Seven paper-covered leads, 11.6 mm thick, reach each phase of a tap changer under oil. They need a level support round its upright vessel. There are three phases, so 360 a year.

The origin is the vessel's axis; x points to the coils. The vessel is 320 mm across and already hangs in place; the support goes on from the coils' side. Where the upper two supports sit, the vessel has seven upright flats in line with the contacts, 36 mm wide and 1 mm deep. Contacts stand every 30° from -90° (toward -y) to +90°. The leads arrive at y = -330 and run along y at x = 0, 130, 235, 260, 285, 310 and 335 mm. The last two turn back behind the vessel, at y = 225 and 260 mm.

A second hold is an upright post, 40 mm thick, centred on x = 195 with its back at y = -335.5 mm. It comes in from -y, and may shift 8 mm up or down against the vessel before all is fixed.

The coils begin at x = 423 mm; earthed walls stand at y = ±442 mm. Transport jolts: 0.5 g.

The leads are live and the tank is earthed, so the support is laminated pressboard, which insulates in oil. It is one flat 12 mm board, drilled and routed without tooling.

A 321 mm wide opening, round at its end and open at the side away from the coils, lets the board slide onto the hanging vessel, where it is glued.

At the post the board ends in a fork with a 41 mm gap. Its prongs reach 30 mm along the post's sides, so the post can slide up or down while heights are set, and is glued afterwards. The gap goes 6 mm deeper than the post, so the cutter's 6 mm corner radii don't touch it.

Both fits have 0.5 mm of play a side. A routed board is true to some 0.3 mm, so with a close fit of 0.05 mm a side it might jam on the vessel or on the post. A gap-filling glue takes up the play, which is 1.5 mm at the middle of the vessel's flats. The board's openings also narrow as it dries, by some 0.5%, or 1.6 mm across the vessel; so it is dried before it is routed.

Leads are lashed with cord through nineteen 7 mm holes, 12.5 mm to each side of a lead. Where leads run 25 mm apart, neighbours share a hole. The outermost holes keep 14 mm of board to the edge.

The part in FreeCAD (millimetres):

```python
"""Lead tray. Carries one phase's tap leads round the vessel."""

import math
import FreeCAD as App
import Part
from FreeCAD import Vector

SLIP = 0.5  # play at each side of the vessel, and of the post in the fork; for board dried before routing
CLEAT_Y = -385
CLEAT_T = 40
CLEAT_W = 55
TAP_LEAD_D = 11.6
LANE_R = 260
LANE_PITCH = 25
LANE_TIES = (-275, -50, 230)
BAY_POST_X = -1270
TRAY_X, TRAY_Y, TRAY_T, FORK_L, FORK_W, FORK_R = (-30, 365), (-300, 290), 12, 30, 10, 6
CLEAT_FACE = CLEAT_Y - TAP_LEAD_D / 2 + 0.3  # the post's front, 0.3 short of the leads' outer side
CLEAT_BACK = CLEAT_FACE + CLEAT_W
TAP_X = -1465
VESSEL_D = 320
TAPS = 7
TAP_STEP = 30
TAP_ANGLES = [(k - TAPS // 2) * TAP_STEP for k in range(TAPS)]
TIE_HOLE = 7


def polar(r, angle):
    return r * math.cos(math.radians(angle)), r * math.sin(math.radians(angle))


def outline(corners):
    """A face through corners (x, y, radius)."""
    arcs = []
    for before, corner, after in zip([corners[-1], *corners[:-1]], corners, [*corners[1:], corners[0]]):
        x, y, radius = corner
        point = Vector(x, y, 0)
        u = (Vector(before[0], before[1], 0) - point).normalize()
        v = (Vector(after[0], after[1], 0) - point).normalize()
        half = u.getAngle(v) / 2
        reach = radius / math.tan(half)
        middle = point + (u + v).normalize() * (radius / math.sin(half) - radius)
        arcs.append((point + u * reach, middle, point + v * reach))
    edges = []
    for arc, following in zip(arcs, [*arcs[1:], arcs[0]]):
        edges += [Part.Arc(*arc).toShape(), Part.makeLine(arc[2], following[0])]
    return Part.Face(Part.Wire(edges))


def plate(corners, thickness, holes):
    """A flat piece on z = 0, with holes (x, y, d)."""
    blank = outline(corners).extrude(Vector(0, 0, thickness))
    return blank.cut([Part.makeCylinder(d / 2, thickness + 2, Vector(x, y, -1)) for x, y, d in holes])


def lane(angle):
    """How far from the tap changer's axis a lead comes onto its tray."""
    return LANE_R + LANE_PITCH * angle / TAP_STEP if angle >= -TAP_STEP else polar(LANE_R, angle)[0]


def lane_ties(angle):
    """Where it is lashed to the tray: x, y and heading."""
    first, second, third = LANE_TIES
    return [(lane(angle), first, 90)] + [(lane(angle), second, 90)] * (angle >= 0) + [(third, polar(LANE_R, angle)[1], 180)] * (angle > TAP_STEP)


def tie_holes(ties, span):
    """A hole at each side of each tie; neighbours share one."""
    return sorted({(round(x + dx, 3), round(y + dy, 3), TIE_HOLE) for x, y, angle in ties for dx, dy in (polar(span / 2, angle - 90), polar(span / 2, angle + 90))})


(left, right), (near, far), post, cheek, tip = TRAY_X, TRAY_Y, BAY_POST_X - TAP_X, CLEAT_T / 2 + SLIP, CLEAT_BACK - FORK_L
prong = [(cheek + FORK_W, near, 10), (cheek + FORK_W, tip, 3), (cheek, tip, 3), (cheek, CLEAT_BACK + FORK_R, FORK_R)]
fork = [(post - x, y, r) for x, y, r in prong] + [(post + x, y, r) for x, y, r in prong[::-1]]
tray = plate([(left, near, 10), *fork, (right, near, 10), (right, far, 60), (left, far, 10)],
             TRAY_T, tie_holes([tie for angle in TAP_ANGLES for tie in lane_ties(angle)], LANE_PITCH))

vessel_r = VESSEL_D / 2 + SLIP
slot = Part.Wire([
    Part.Arc(Vector(0, -vessel_r, -1), Vector(vessel_r, 0, -1), Vector(0, vessel_r, -1)).toShape(),
    Part.makeLine(Vector(0, vessel_r, -1), Vector(2 * left, vessel_r, -1)),
    Part.makeLine(Vector(2 * left, vessel_r, -1), Vector(2 * left, -vessel_r, -1)),
    Part.makeLine(Vector(2 * left, -vessel_r, -1), Vector(0, -vessel_r, -1)),
])
result = tray.cut(Part.Face(slot).extrude(Vector(0, 0, TRAY_T + 2)))
Part.show(result)
```
